This link joins shoulder J2 to elbow J3 of a floor-mounted welding robot; 300 are needed a year.

Datum: J2 axis, z toward J3, x forward, y across from the robot's mid-plane.

- J2 output: face at y = −96, 134 mm spigot, 16 M8 threads on a 104 mm circle, 8 mm dowel at z = −34.
- J3 output: axis at z = 680, face at y = −106, 108 mm spigot, 18 M6 threads at radii 42 and 28, 6 mm dowel at radius 40, 50° above x.
- Peak torque is 1850 N m at J2 and 600 N m at J3.
- Two stop pins with 22 × 28 mm shanks enter from the inner side, at z = 118 (x = 0) and z = 583 (x = 8). A crash puts up to 40 kN on one.
- A 28 mm conduit passes from joint to joint, protected from spatter, and is clamped near each, on a 62 × 18 mm bar with two M6 screws 50 mm apart.
- The outer side takes torch-cable clamps with two M8 screws 21 mm apart.
- A 6 mm pin sets each joint's zero. It enters the inner side at radius 110, 126° from x toward z, about J2, and at radius 93, 240° from x, about J3.
- On each joint's axis, an M10 × 1 plug closes the reducer's grease drain; with the plug out, a key reaches the motor's draw screw.

The arm must be stiff, stand a crash and hide a conduit, so it is a hollow ductile iron beam. At 300 a year it is sand-cast round one core. Two recesses on the outer side support that core, admit the conduit and let a key reach the joint screws.

The beam is 74 mm deep with 8 mm walls, 5.5 mm along the shallow step at its front edge, and about 112 mm wide at its waist. J2's full peak gives only 1850 N m / 67,000 mm³ = 28 MPa there. A crash on the J2 stop brings up to 40 kN × 0.118 m = 4.7 kN m, or 70 MPa, still under a third of ductile iron's yield of 250 MPa or more, so stiffness and casting set the wall. The recess floors leave 34 mm of iron under the J2 screws and 24 mm under J3's.

At 25 kN a screw, friction at J2 holds 16 × 25 × 0.15 × 0.052 = 3.1 kN m, well over the drive's peak of 1.85 kN m; a crash's 4.7 kN m leaves the arm by its stop pin, not by these screws. The pilots can therefore be 0.1 mm loose, and the dowels fix the angle. Round bosses and a thicker wall back the two stop pins. Raised oval pads give the cable clamps' M8 threads more depth than the bare wall. These threads open into the hollow where the conduit runs, so a clamp's screws may reach no more than 12 mm below the pad's face, or they can press into the motor leads.

CAD program (CadQuery, mm):

```python
"""Lower arm."""

import math
import cadquery as cq

ARM_LENGTH = 680  # J2 to J3


def polar(radius, angle, about=(0, 0)):
    return about[0] + radius * math.cos(math.radians(angle)), about[1] + radius * math.sin(math.radians(angle))


def circle_of(pcd, count, start=0):
    return [polar(pcd / 2, start + 360 * k / count) for k in range(count)]


PITCH = {6: 1}
CLEAR = {6: 6.6, 8: 9}
LEAD_IN = 0.8
PLAY = 0.1
ZERO_PIN = 6
PORT_D, PORT_PITCH, PORT_THREAD = 10, 1, 11  # grease ports, for DIN 906 M10 x 1 plugs


def turned(wall, x=0, z=0):
    """A body about an axis along y from its wall, a list of (diameter, y) with y rising."""
    profile = [(0, wall[0][1]), *[(d / 2, y) for d, y in wall], (0, wall[-1][1])]
    return cq.Workplane("XY", origin=(x, 0, z)).polyline(profile).close().revolve(360, (0, 0, 0), (0, 1, 0))


def pins(d, start, end, at):
    """Cylinders from one y to another, at each (x, z) point."""
    return cq.Workplane("XZ", origin=(0, start, 0)).pushPoints(at).circle(d / 2).extrude(start - end)


def bore(d, y, depth, x=0, z=0):
    """A bore with a lead-in, down from a face on the inner side."""
    return turned([(d, y - depth), (d, y - LEAD_IN), (d + 2 * LEAD_IN, y)], x, z)


def hull(y, c1, r1, c2, r2):
    """An outline round two circles."""
    way = math.degrees(math.atan2(c2[1] - c1[1], c2[0] - c1[0]))
    half = math.degrees(math.acos((r1 - r2) / math.dist(c1, c2)))
    return (
        cq.Workplane("XZ", origin=(0, y, 0))
        .moveTo(*polar(r1, way + half, c1))
        .threePointArc(polar(r1, way + 180, c1), polar(r1, way - half, c1))
        .lineTo(*polar(r2, way - half, c2))
        .threePointArc(polar(r2, way, c2), polar(r2, way + half, c2))
        .close()
    )


def blend(body, feature, radius, y):
    """Adds a feature to a casting's face at y, with a fillet along the seam."""
    box = feature.val().BoundingBox()
    seam = cq.selectors.BoxSelector(
        (box.xmin - 1, y - 2, box.zmin - 1), (box.xmax + 1, y + 2, box.zmax + 1), boundingbox=True
    )
    return body.union(feature).edges(seam).fillet(radius)


J3_OUTPUT_PATTERN = [polar(r, group + a) for group in (-10, 110, 230) for r, a in ((42, -27), (42, -9), (42, 9), (42, 27), (28, -14), (28, 14))]
J2_UNIT = dict(face=52, output=134, out_pattern=circle_of(104, 16), out_screw=8, dowel=(0, -34), dowel_d=8)
J3_UNIT = dict(face=46, output=108, out_pattern=J3_OUTPUT_PATTERN, out_screw=6, dowel=polar(40, 50), dowel_d=6)
CLAMP_TAB = 25
STOP_SHANK = 22
STOP_GRIP = 28
STOP_BOSS_D = 40
ARROW_TIP, ARROW_L, ARROW_W, ARROW_H = 36, 25, 22, 1.5  # a pair of cast arrowheads shows the two ways of J2
J2_SEAT = -44
J2_ZERO, J3_ZERO, ZERO_POSE = (110, 96), (93, 270), 30  # the zero pins' radius and angle on the links below J2 and beyond J3, which are pinned with each joint 30 degrees forward
ARM_OUTER, ARM_INNER = -180, -106  # its faces across the robot
ARM_PARTING = (ARM_OUTER + ARM_INNER) / 2
ARM_BOSS_R, ARM_BACK_R, ARM_FRONT_R = (83, 71), 2700, 860
ARM_SIDE_DRAFT, ARM_EDGE, ARM_WALL = 6, 7, 8
ARM_STEP_AT, ARM_STEP_R, ARM_STEP = (690, 345), 700, 2.5  # a shallow step runs along its front edge
RECESSES = [((0, 0), 69, (-23, 79), 40), ((0, ARM_LENGTH), 57, (-17, 602), 33)]  # each round two circles
RECESS_FLOOR, RECESS_DRAFT = -130, 6
HOLLOW_Z = (92, 594)
ARM_PADS, ARM_PAD, ARM_PAD_H, ARM_PAD_PITCH = [(-45, 238), (-41, 475)], (56, 36), 4, 21
BAR_AT = [(-20, 72), (-14, 621)]
BAR = (62, 18)
J2_OUT = J2_SEAT - J2_UNIT["face"]
J3_SEAT = -60
J3_OUT = J3_SEAT - J3_UNIT["face"]
PILOT_DEPTH = 6
ARM_ARROWS = (-39, 161)
ARM_STOPS = [(-95, 0, 118), (-100, *polar(97, 275, (0, ARM_LENGTH)))]  # y, x, z
STOP_WALL = [(ARM_INNER, -10), (ARM_INNER - 27, -10), (ARM_INNER - 27, 45), (ARM_INNER, 90)]  # the wall is thicker under each stop: y, and z from the hollow's end
STOP_WALL_R = 10
ARM_ENDS = [(J2_UNIT, J2_OUT, 0, ARM_BOSS_R[0], 121), (J3_UNIT, J3_OUT, ARM_LENGTH, ARM_BOSS_R[1], 98)]  # unit, its output's y, z, boss radius, floor diameter
BAR_THREADS = [(x + side * CLAMP_TAB, z) for x, z in BAR_AT for side in (-1, 1)]
ARM_PAD_THREADS = [(x + side * ARM_PAD_PITCH / 2, z) for x, z in ARM_PADS for side in (-1, 1)]
ARM_ZEROS = [polar(J2_ZERO[0], J2_ZERO[1] + ZERO_POSE), polar(J3_ZERO[0], J3_ZERO[1] - ZERO_POSE, (0, ARM_LENGTH))]


def arm_outline(less=0):
    """The lower arm from the side: a boss at each end, a convex back and a hollow front."""
    low, high = ARM_BOSS_R
    sides = []
    for d1, d2, radius, way in (
        (ARM_FRONT_R + low, ARM_FRONT_R + high, ARM_FRONT_R + less, 1),
        (ARM_BACK_R - low, ARM_BACK_R - high, ARM_BACK_R - less, -1),
    ):
        z = (d1**2 - d2**2 + ARM_LENGTH**2) / (2 * ARM_LENGTH)
        centre, tip = cq.Vector(math.sqrt(d1**2 - z**2), z), cq.Vector(0, ARM_LENGTH)
        start = centre.normalized() * (way * (low - less))
        end = tip + (centre - tip).normalized() * (way * (high - less))
        middle = centre + ((start + end) * 0.5 - centre).normalized() * radius
        sides.append((start, middle, end))
    (front_low, front_middle, front_high), (back_low, back_middle, back_high) = sides
    return (
        cq.Workplane("XZ", origin=(0, ARM_PARTING, 0))
        .moveTo(back_low.x, back_low.y)
        .threePointArc((0, less - low), front_low)
        .threePointArc(front_middle, front_high)
        .threePointArc((0, ARM_LENGTH + high - less), back_high)
        .threePointArc(back_middle, back_low)
        .close()
    )


def beam(less, edge):
    """The arm's outline drawn out to both sides of its parting, with draft and rounded edges."""
    half = ARM_INNER - ARM_PARTING - less
    return (
        arm_outline(less)
        .extrude(half, taper=ARM_SIDE_DRAFT)
        .union(arm_outline(less).extrude(-half, taper=ARM_SIDE_DRAFT))
        .faces("<Y or >Y")
        .edges()
        .fillet(edge)
    )


# The lower arm as the pattern gives it, parted along the middle of its beam
arm = beam(0, ARM_EDGE)
arm = arm.cut(turned([(2 * ARM_STEP_R + 8, ARM_OUTER - ARM_STEP), (2 * ARM_STEP_R - 8, ARM_OUTER + ARM_STEP)], *ARM_STEP_AT))
for unit, out, z, radius, floor_d in ARM_ENDS:
    boss = turned([(2 * radius - 11, ARM_INNER - 12), (2 * radius - 15, out + PILOT_DEPTH)], 0, z)
    arm = blend(arm, boss, 4, ARM_INNER)
for x, z in ARM_PADS:
    pad = cq.Workplane("XZ", origin=(x, ARM_OUTER + 1, z)).slot2D(*ARM_PAD).extrude(ARM_PAD_H + 1, taper=10)
    arm = blend(arm, pad, 3, ARM_OUTER)

# Two arrowheads that point away from each other
for side in (1, -1):
    tip = (side * (ARROW_TIP + 2), 0)
    heel = side * (ARROW_TIP - ARROW_L)
    wing = side * (ARROW_W / 2 + 1)
    arrow = cq.Sketch().polygon([tip, (heel, wing), (heel, -wing), tip]).vertices().fillet(1.5)
    arm = arm.union(
        cq.Workplane("XZ", origin=(ARM_ARROWS[0], ARM_OUTER + 1, ARM_ARROWS[1]))
        .placeSketch(arrow)
        .extrude(ARROW_H + 1, taper=3)
    )

for y, x, z in ARM_STOPS:
    arm = blend(arm, turned([(STOP_BOSS_D + 2, ARM_INNER - 1), (STOP_BOSS_D, y)], x, z), 3, ARM_INNER)

# The beam's hollow and the two recesses that open into it
room = (
    beam(ARM_WALL, 5)
    .intersect(cq.Workplane("XY", origin=(0, 0, HOLLOW_Z[0])).rect(600, 600).extrude(HOLLOW_Z[1] - HOLLOW_Z[0]))
    .faces("<Z or >Z")
    .edges()
    .fillet(3)
)
for end, inward in zip(HOLLOW_Z, (1, -1)):
    wall = [(y, end + inward * z) for y, z in STOP_WALL]
    room = room.cut(
        cq.Workplane("YZ", origin=(-120, 0, 0))
        .polyline(wall)
        .close()
        .extrude(240)
        .edges(cq.selectors.NearestToPointSelector((0, *wall[2])))
        .fillet(STOP_WALL_R)
    )
more = math.tan(math.radians(RECESS_DRAFT))
for c1, r1, c2, r2 in RECESSES:
    room = room.union(
        hull(ARM_OUTER - 1, c1, r1 + more, c2, r2 + more)
        .extrude(-(RECESS_FLOOR - 3 - ARM_OUTER + 1), taper=RECESS_DRAFT)
        .faces(">Y")
        .edges()
        .fillet(3)
    )
arm = arm.cut(room)

# seats of the clamp bars
arm = arm.cut(
    cq.Workplane("XZ", origin=(0, RECESS_FLOOR, 0)).pushPoints(BAR_AT).slot2D(BAR[0] + 2, BAR[1] + 2).extrude(30)
)

for unit, out, z, radius, floor_d in ARM_ENDS:
    axis = [(0, z)]
    dowel = [(unit["dowel"][0], z + unit["dowel"][1])]
    screws = [(u, z + v) for u, v in unit["out_pattern"]]
    arm = (
        arm.cut(bore(unit["output"] + PLAY, out + PILOT_DEPTH, PILOT_DEPTH, 0, z))
        .cut(pins(unit["dowel_d"], out, out - 11, dowel))
        .cut(pins(floor_d, RECESS_FLOOR, RECESS_FLOOR - 5, axis))
        .cut(pins(CLEAR[unit["out_screw"]], RECESS_FLOOR, out, screws))
        # a key reaches the motors' draw screws through the ports
        .cut(pins(PORT_D - PORT_PITCH, RECESS_FLOOR, out, axis))
        .cut(pins(PORT_D, RECESS_FLOOR, RECESS_FLOOR + PORT_THREAD, axis))
    )

arm = (
    arm.cut(pins(6, RECESS_FLOOR, RECESS_FLOOR + 12, BAR_THREADS))
    .cut(pins(6 - PITCH[6], RECESS_FLOOR, RECESS_FLOOR + 12 + 2 * PITCH[6], BAR_THREADS))
    .cut(pins(8, ARM_OUTER - ARM_PAD_H, ARM_OUTER + ARM_WALL, ARM_PAD_THREADS))
    .cut(pins(6, ARM_INNER, ARM_OUTER - ARM_PAD_H - 2, ARM_PAD_THREADS))  # fixture holes; they also drain the beam
    .cut(pins(ZERO_PIN, ARM_INNER, ARM_INNER - 10, ARM_ZEROS))
)
for y, x, z in ARM_STOPS:
    arm = arm.cut(bore(STOP_SHANK, y, STOP_GRIP, x, z))

result = arm
```
